A laser range sensor looks forward from the nose of a drone. It needs a holder on the deck behind it.

- Sensor: 6 g, 15 mm high, with flat ears 2.5 mm thick and two screw holes 40 mm apart on a level line. Its optical axis is 10 mm above the deck.
- Its lead leaves the back, 3 mm above that axis, with a plug already fitted.
- Deck: 2 mm sheet with two 3.4 mm holes, 22 mm apart, 13 mm behind the sensor's back face. Screws come from below.
- Vibration from rotors at up to 100 Hz; up to 80 C under a sunlit shell.
- 60 a year, with no tooling.

With a 6 g sensor, stiffness and screw grip matter more than strength. An L shape does it: an upright 48 mm wide, 15 high and 8 thick, on a foot 31 wide that reaches 18 mm back.

Printed in PA12, it takes thread-forming screws straight into 2.3 mm pilot holes, so no inserts are needed. The 8 mm thickness comes from the 2.9 × 9.5 screws. After the 2.5 mm ear 7 mm of screw remains, and after the 2 mm deck 7.5 mm, so neither comes out on the far side.

The lead's 8 mm opening is centred 13 mm above the deck, and the upright ends at 15. It therefore breaks through the top edge as a notch about 7 mm wide, and the lead can be laid in from above without threading its plug. The top corners are rounded at 3 mm.

The part in build123d (millimetres):

```python
"""Sensor bracket, in the drone's coordinates: the nose points to -x, the deck's top is z = 222 and the sensor's back face x = -134."""

from build123d import *

FRAME_Z, FRAME_GAP, PLATE_T = 205, 30, 2  # two level plates, the upper of which is the deck: height midway between them, gap, thickness
UPPER_Z = FRAME_Z + FRAME_GAP / 2
TAPPING_PILOT = 2.3
RANGER_SCREWS = 40
RANGER_FRONT = (-134, 232)
BRACKET_T, BRACKET_FOOT, BRACKET_SCREWS = 8, 18, 22


def both_sides(points):
    return [(x, side * y) for x, y in points for side in (1, -1)]


def discs(points, d, z=0):
    with BuildSketch(Plane.XY.offset(z)) as sketch:
        with Locations(*points):
            Circle(d / 2)
    return sketch.sketch


RANGER_EARS = both_sides([(0, RANGER_SCREWS / 2)])
BRACKET_HOLES = both_sides([(RANGER_FRONT[0] + BRACKET_FOOT - 5, BRACKET_SCREWS / 2)])

x, z = RANGER_FRONT
floor = UPPER_Z + PLATE_T
with BuildPart() as bracket:
    with Locations((x, 0, floor)):
        Box(BRACKET_T, RANGER_SCREWS + 8, z - floor + 5, align=(Align.MIN, Align.CENTER, Align.MIN))
        Box(BRACKET_FOOT, BRACKET_SCREWS + 9, 8, align=(Align.MIN, Align.CENTER, Align.MIN))
    fillet(bracket.edges().filter_by(Axis.X).group_by(Axis.Z)[-1], 3)
    extrude(discs(BRACKET_HOLES, TAPPING_PILOT, floor), 8, mode=Mode.SUBTRACT)
    extrude(Plane.YZ.offset(x) * discs([(y, z) for _, y in RANGER_EARS], TAPPING_PILOT), BRACKET_T, mode=Mode.SUBTRACT)
    extrude(Plane.YZ.offset(x) * discs([(0, z + 3)], 8), BRACKET_FOOT, mode=Mode.SUBTRACT)  # the sensor's lead

result = bracket.part
```
